Guests take their plates from this surface: it is the top of a height-adjustable shelf on a serving robot. It carries 10 kg of dishes, hot or wet, and is wiped down daily.

Measure from the top of the sheet-metal carrier below, at the shelf's centre; x across, y to the rear, mm. The carrier has 4.5 holes at (±43,±120) and (±129,±120). Tapping screws of 3.5 mm, with 6.6 heads, go down through them into an under-shell. That shell's rim is 406x506 with 117 corners, and ends 4 above the carrier; the two should look like one body. The carrier has three windows of 56x190 at x = 0 and ±86, and two of 200x60 at y = ±185. Screw heads stand on it: four of 10.5 diameter, 3.3 high, at (±174,17) and (±174,-115), and two of 6.6, 2.9 high, at (65,108) and (-65,-108).

Pillars flank the shelf, with faces at x = ±205. Four rubber strips, 290x14x2, lie lengthwise at x = ±43 and ±129, to stop plates sliding. Each has two hollow studs, 12.9 in diameter and 4.4 long, at y = ±120, which must hold it and cover the screws. Total height: 15 at most. Output is 1,000 a year.

The surface needs strip beds, sunken screws and a rim in one wipeable piece, so I mould it in PC-ABS with a 3 mm skin.

It repeats the shell's 406 × 506 mm outline, which leaves 2 mm to each pillar, and starts 4.6 mm above the carrier: an even 0.6 mm seam. The serving face lies at 8 mm, and an 8 mm wide rim rises 3.5 mm above it to hold dishes and drips.

The load goes straight down. Ribs about 5 mm deep run both ways under the skin; the crosswise ones rest on the carrier between its windows, so the plastic never spans the whole shelf; the widest gap under a rib is 200 mm, at each end. All ribs stay clear of the screw heads.

Eight hollow wells stand on the carrier with 2.5 mm floors and 4 mm holes. Their mouths are 12 mm, so the 12.9 mm studs press in, seal the wells and pull out again for service. The strips lie in beds 0.8 mm deep and stand 1.2 mm proud, where plates rest on them.

CAD program (CadQuery, mm):

```python
"""Middle tray. z is the height above the floor; the carrier's top lies at z = 544."""

import math
import cadquery as cq

SIDES = (1, -1)
CLEAR = {3: 3.4, 3.5: 4, 4: 4.5, 5: 5.5, 6: 6.6, 8: 9}  # clearance holes, by screw
WALL = 3
RIB = 1.8
DRAFT = 0.75
SEAM = 0.6
TAPPING_D = 3.5
WELL_WALL, WELL_FLOOR = 1.8, 2.5  # hollow bosses that sink a screw's head
MIDDLE_PLAN, MIDDLE_R = (86, -136, 136), 117  # 406 x 506
MIDDLE_SEAM = 548
MIDDLE_TOP = 552
MIDDLE_RIM = 555.5
MIDDLE_RIM_W = 8
MIDDLE_CARRIER_Z = 544
STRIP_L = 290
STRIP_W = 14
STRIP_SUNK = 0.8
STRIP_PITCH = 86
TRAY_SCREW_Y = 120  # under the strips
WELL_MOUTH = 12


def tan(degrees):
    return math.tan(math.radians(degrees))


STRIP_XS = [(k - 1.5) * STRIP_PITCH for k in range(4)]
TRAY_SCREWS = [(x, side * TRAY_SCREW_Y) for x in STRIP_XS for side in SIDES]


def outline(*corners):
    """A sketch from its corners, each (x, y) or (x, y, radius)."""
    sketch = cq.Sketch().polygon([c[:2] for c in corners] + [corners[0][:2]])
    for x, y, radius in (c for c in corners if len(c) == 3):
        sketch = sketch.reset().vertices(cq.selectors.NearestToPointSelector((x, y, 0))).fillet(radius)
    return sketch.reset()


def rib(plane, origin, half_length, root, tip):
    """A drafted rib, centred on its origin, from height root to tip."""
    lean = abs(tip - root) * tan(DRAFT)
    return (
        cq.Workplane(plane, origin=origin)
        .polyline([(-RIB / 2, root), (RIB / 2, root), (RIB / 2 - lean, tip), (lean - RIB / 2, tip)])
        .close()
        .extrude(half_length, both=True)
    )


def pegs(points, z, length, d):
    """Round pegs that widen on their way up."""
    cone = cq.Solid.makeCone(d / 2, d / 2 + length * tan(DRAFT), length)
    return cq.Workplane("XY", origin=(0, 0, z)).pushPoints(points).eachpoint(lambda loc: cone.moved(loc))


# The skin's section (radius, z): the dish, its rim and the outer wall
half, front, rear = MIDDLE_PLAN
low = MIDDLE_SEAM + SEAM
dish_r = MIDDLE_R - MIDDLE_RIM_W - 6
slope = 7 / (MIDDLE_RIM + 0.5 - MIDDLE_TOP)
rise = MIDDLE_RIM - MIDDLE_TOP
under_r = dish_r + WALL / 4
section = outline(
    (0, MIDDLE_TOP - WALL),
    (under_r, MIDDLE_TOP - WALL, 6),
    (under_r + rise * slope, MIDDLE_RIM - WALL),
    (MIDDLE_R - 0.2 - WALL, MIDDLE_RIM - WALL, 3.5 - WALL),
    (MIDDLE_R - WALL, low),
    (MIDDLE_R, low),
    (MIDDLE_R - 0.2, MIDDLE_RIM, 3.5),
    (dish_r + rise * slope, MIDDLE_RIM),
    (dish_r, MIDDLE_TOP, 6),
    (0, MIDDLE_TOP),
)

# The section led round the plan: a corner and a side at a time
tray = cq.Workplane("XY", origin=(0, 0, MIDDLE_TOP - WALL)).box(
    2 * half, rear - front, WALL, centered=(True, True, False)
)
for x, y, heading, normal, length in [
    (half, rear, (1, 0, 0), (0, -1, 0), rear - front),
    (-half, rear, (0, 1, 0), (1, 0, 0), 2 * half),
    (-half, front, (-1, 0, 0), (0, 1, 0), rear - front),
    (half, front, (0, -1, 0), (-1, 0, 0), 2 * half),
]:
    side = cq.Workplane(cq.Plane(origin=(x, y, 0), xDir=heading, normal=normal)).placeSketch(section)
    tray = tray.union(side.extrude(length)).union(side.revolve(90, (0, 0), (0, 1)))

# Wells for the screws
seat = MIDDLE_CARRIER_Z
well_d = WELL_MOUTH - 2 * (MIDDLE_TOP - STRIP_SUNK - seat - WELL_FLOOR) * tan(DRAFT)
well_h = MIDDLE_TOP - seat - 1
tray = tray.union(pegs(TRAY_SCREWS, seat, well_h, well_d + 2 * WELL_WALL))

# Ribs
rib_x, rib_y = 155, 180
for v in (-rib_y, -80, -27, 27, 80, rib_y):
    tray = tray.union(rib("YZ", (0, v, 0), rib_x, MIDDLE_TOP - 2, seat))
for u in (-rib_x + 2, -85, 0, 85, rib_x - 2):
    tray = tray.union(rib("XZ", (u, 0, 0), rib_y, MIDDLE_TOP - 2, seat + 0.5))

# The beds of the four strips, and the screws' wells under them
beds = (
    cq.Workplane("XY", origin=(0, 0, MIDDLE_TOP - STRIP_SUNK))
    .pushPoints([(x, 0) for x in STRIP_XS])
    .slot2D(STRIP_L + SEAM, STRIP_W + SEAM, 90)
    .extrude(STRIP_SUNK + 1)
)
tray = tray.cut(beds).cut(pegs(TRAY_SCREWS, seat + WELL_FLOOR, well_h + WALL, well_d))

hole = CLEAR[TAPPING_D]
holes = cq.Workplane("XY", origin=(0, 0, seat)).pushPoints(TRAY_SCREWS).circle(hole / 2).extrude(WALL)

result = tray.cut(holes)
```
